On each arm of a small quadcopter, three motor leads lie side by side under a spinning propeller. Each lead is 1.5 mm thick, they are spaced 1.6 mm apart, and their tops stand 1.95 mm above the arm. This part holds them down and shields them from grit and crashes. The arm's flat top is 7.6 mm wide and may not be drilled, and about 24 mm of its length is free. The leads are already soldered at the far end and joined to the motor when the part goes on, and it must come off again when an arm is changed. We need 12,000 a year.

Because both ends of the leads are already fixed, a closed tube could not be threaded on. I make a channel, open underneath, that drops over the leads and sits on the arm on adhesive tape. It can be prised off later.

Inside it is 2 mm high and narrows from 5.4 to 5.1 mm, which just holds three leads 4.7 mm wide. With 1 mm walls the outside is 7.4 x 3 mm, so both rims land on the flat of the arm. The length is 21 mm, which gives the tape some area and fits the free length.

Polycarbonate takes knocks without shattering. At this volume it is moulded, and the sides lean in by 0.15 mm so that the part leaves a simple two-part mould. The upper outside corners are rounded to 1.3 mm, which leaves little for a branch to catch.

The model, in CadQuery:

```python
"""Wire sleeve."""

import cadquery as cq

SLEEVE_L, SLEEVE_W, SLEEVE_H, SLEEVE_WALL = 21, 7.4, 3, 1


def sleeve_section(wall=0.0):
    return (
        cq.Workplane("YZ")
        .polyline([
            (SLEEVE_W / 2 - wall, 0),
            (SLEEVE_W / 2 - wall - 0.15, SLEEVE_H - wall),
            (wall + 0.15 - SLEEVE_W / 2, SLEEVE_H - wall),
            (wall - SLEEVE_W / 2, 0),
        ])
        .close()
        .extrude(SLEEVE_L / 2, both=True)
        .edges("|X and >Z")
        .fillet(1.3 - wall)
    )


sleeve = sleeve_section().cut(sleeve_section(SLEEVE_WALL))

result = sleeve
```
